People find a ceiling fan's chain by the grip at its end, often in the dark. Two hang from each fan, one for speed and one for the lamp.

- The chain has 3 mm beads and ends in a metal cap, 4.6 mm in diameter and 5 mm long.
- The chain is threaded through from below until the cap catches inside. The cap must be hidden from the side.
- The grip must stand a 100 N pull.
- It swings freely and may knock against a glass shade, so it should be light and without sharp edges.
- 200,000 a year.

A smooth teardrop suits the fingers: 44 mm long, 18 mm across its belly and 7 mm at the top. In ABS it is light and kind to glass. Left square, the rims at the foot and the top would have sharp corners, which the brief rules out. Both edges of each rim are therefore rounded to 0.5 mm; the foot's rim, 1 mm wide, has room for that.

The chain goes up through a 3.3 mm hole, which passes the 3 mm beads but stops the 4.6 mm cap on a flat seat 36 mm above the foot. The seat's ring area is π/4 × (4.6² − 3.3²) = 8.1 mm², so 100 N presses with 12 MPa, well within ABS. The 8 mm of plastic above the seat carries the load.

The grip is injection moulded. The tool parts at the belly, the widest point, and a core from below forms the cavity, which narrows upwards from a 10 mm mouth. Coring keeps the wall to about 4 mm at its thickest; a solid teardrop would cool slowly and sink.

CAD program (CadQuery, mm):

```python
"""Pull. A hollow teardrop; the chain's end cap catches on the seat inside."""

import cadquery as cq

PULL_H = 44
PULL_D = 18
PULL_BELLY = 12
PULL_TOP_D = 7
PULL_FOOT_D = 12
PULL_MOUTH, PULL_SEAT_D, PULL_SEAT_Z, PULL_HOLE = 10, 5, 36, 3.3
PULL_ROUND = 0.5  # on both edges of the rims at the foot and the top

belly = cq.Vector(PULL_D / 2, 0, PULL_BELLY)
foot = cq.Vector(PULL_FOOT_D / 2, 0, 0)
top = cq.Vector(PULL_TOP_D / 2, 0, PULL_H)

lower = cq.Edge.makeTangentArc(belly, cq.Vector(-0.02, 0, -1), foot)
upper = cq.Edge.makeTangentArc(belly, cq.Vector(-0.02, 0, 1), top)
inside = cq.Wire.makePolygon([
    foot,
    cq.Vector(PULL_MOUTH / 2, 0, 0),
    cq.Vector(PULL_MOUTH / 2 - 0.3, 0, PULL_BELLY + 6),
    cq.Vector(PULL_SEAT_D / 2, 0, PULL_SEAT_Z),
    cq.Vector(PULL_HOLE / 2, 0, PULL_SEAT_Z),
    cq.Vector(PULL_HOLE / 2 + 0.1, 0, PULL_H),
    top,
])
profile = cq.Wire.assembleEdges([lower, *inside.Edges(), upper])

pull = (
    cq.Workplane("XZ")
    .add(profile)
    .toPending()
    .revolve(360, (0, 0, 0), (0, 1, 0))
    .faces("<Z or >Z")
    .edges()
    .fillet(PULL_ROUND)
)

result = pull
```
